Please design the base of a bench press: the deck that everything stands on, 2,000 a year.

Datum: middle of the front edge, top face; x sideways, y back.
- Welded on top: a 35 mm square post at y 78, and two 5 mm column plates at x ±20, y 247 to 305.
- Welded beneath: two cross rails, 190 long, 30 wide, 20 high, at y 40 and 330, with a beam between them that carries the pressing load. Feet hold the rails 11 mm off the bench.
- M4 threads for screws from above: (±75, 211.5), (±43, 238), (±43, 298), (73.5, 255), (73.5, 303), (75, 233). The last one holds the ring terminal that earths the frame, for the 230 V wiring in the housing, and needs bare metal under it.
- M4 screws from below, with play for lining up: (±103.8, 273).
- Threaded inserts with 10 mm heads sit on the rear rail at (±18.25, 330) and must be reached from above.

The housing on it is 228 mm wide and ends at y 350. Footprint at most 260 × 420 mm. Dry workshop.

The beam takes the pressing load, so the deck has to locate things, stay flat and weld well. I use 2.5 mm S235 sheet, laser-cut, folded and powder coated. A 12 mm circle round the earth screw at (75, 233) is masked on top, so that the terminal sits on bare steel.

It measures 230 × 350 mm, which leaves 1 mm each side of the housing. All four edges turn down 20 mm. That stiffens the sheet and hides most of the rails' height, yet ends 2.5 mm above their undersides, well clear of the bench. The long walls run out to close the corners, with a 0.3 mm seam.

An M4 thread cut in 2.5 mm sheet has under four turns. The nine points are therefore 5.4 mm holes for clinch nuts, pressed in from below. The two holes for screws from below are 5.5 mm, which gives an M4 screw 0.75 mm of play all round. At the rear, two 12 mm holes clear the insert heads by 1 mm all round.

The part in OpenSCAD (millimetres):

```openscad
// Base.

$fn = 96;

EPS = 0.01;
SEAM = 0.3;
FLOAT_D = 5.5;  // holes that leave room to line up the housing
BASE_W = 230;
BASE_L = 350;
BASE_H = 20;
BASE_T = 2.5;
BASE_R = 2;
TUBE_W = 30;
RAIL_Y = [40, 330];
RIVET_ROOM = 12;
SHEET_T = 1.2;
CASE_W = 228;
CASE_L = 147;
SLOT_W = 72;
RIM_PLAY = 0.5;
TOWER_X = (CASE_W + SLOT_W) / 4;
LIP_HOLE = 8.5;
CLINCH_D = 5.4;
WALL_FEET = [35, 95];
COVER_FOOT = 70;
RELAY_X = 73.5;
RELAY_Y = 76;
RELAY_PITCH = 48;
BASE_EARTH_Y = 30;
SPRING_X = TUBE_W / 2 + BASE_R + BASE_T / 2;
CASE_Y = BASE_L - CASE_L;
SHELL_FEET = [for (x = [-TOWER_X, TOWER_X]) [x, LIP_HOLE]];
WALL_X = SLOT_W / 2 - SEAM - SHEET_T;
COVER_X = CASE_W / 2 - SHEET_T - RIM_PLAY;
WALL_SCREW_X = WALL_X + LIP_HOLE;
COVER_FOOT_X = COVER_X - LIP_HOLE;
CASE_FEET = concat(SHELL_FEET, [for (s = [-1, 1], y = WALL_FEET) [s * WALL_SCREW_X, y]]);
RELAY_SCREWS = [for (s = [-1, 1]) [RELAY_X, RELAY_Y + s * RELAY_PITCH / 2]];
BASE_NUTS = [
    for (p = concat(CASE_FEET, RELAY_SCREWS, [[TOWER_X, BASE_EARTH_Y]]))
        [p[0], CASE_Y + p[1]]
];
BASE_HOLES = [for (s = [-1, 1]) [s * COVER_FOOT_X, CASE_Y + COVER_FOOT]];

// A rectangle hanging from the X axis, with its two top corners rounded.
module round_top(w, h, r) {
    hull() {
        for (s = [-1, 1])
            translate([s * (w / 2 - r), -r])
                circle(r);
        translate([-w / 2, -h])
            square([w, h - r]);
    }
}

// A sheet along Y with both sides bent down; below the bends the walls run on by `ears` at each end.
module channel(w, length, h, t, r, ears) {
    rotate([90, 0, 0])
        linear_extrude(height = length, center = true)
            difference() {
                round_top(w, h, r + t);
                translate([0, -t])
                    round_top(w - 2 * t, h - t + EPS, r);
            }
    for (s = [-1, 1])
        translate([s * (w - t) / 2, 0, -(h + r + t) / 2])
            cube([t, length + 2 * ears, h - r - t], center = true);
}

// A sheet with four edges turned down; the side walls close the corners.
module tray(w, length, h, t, r) {
    flat_w = w - 2 * (r + t);
    flat_l = length - 2 * (r + t);
    channel(w, flat_l, h, t, r, ears = r + t - SEAM);
    rotate([0, 0, 90])
        channel(length, flat_w, h, t, r, ears = r - SEAM);
}

// Holes of diameter d through the top sheet.
module holes(points, d) {
    for (p = points)
        translate([p[0], p[1], -BASE_T - EPS])
            cylinder(d = d, h = BASE_T + 2 * EPS);
}

module base() {
    difference() {
        translate([0, BASE_L / 2, 0])
            tray(BASE_W, BASE_L, BASE_H, BASE_T, BASE_R);
        holes(BASE_NUTS, CLINCH_D);
        holes(BASE_HOLES, FLOAT_D);
        holes([[-SPRING_X, RAIL_Y[1]], [SPRING_X, RAIL_Y[1]]], RIVET_ROOM);
    }
}

base();
```
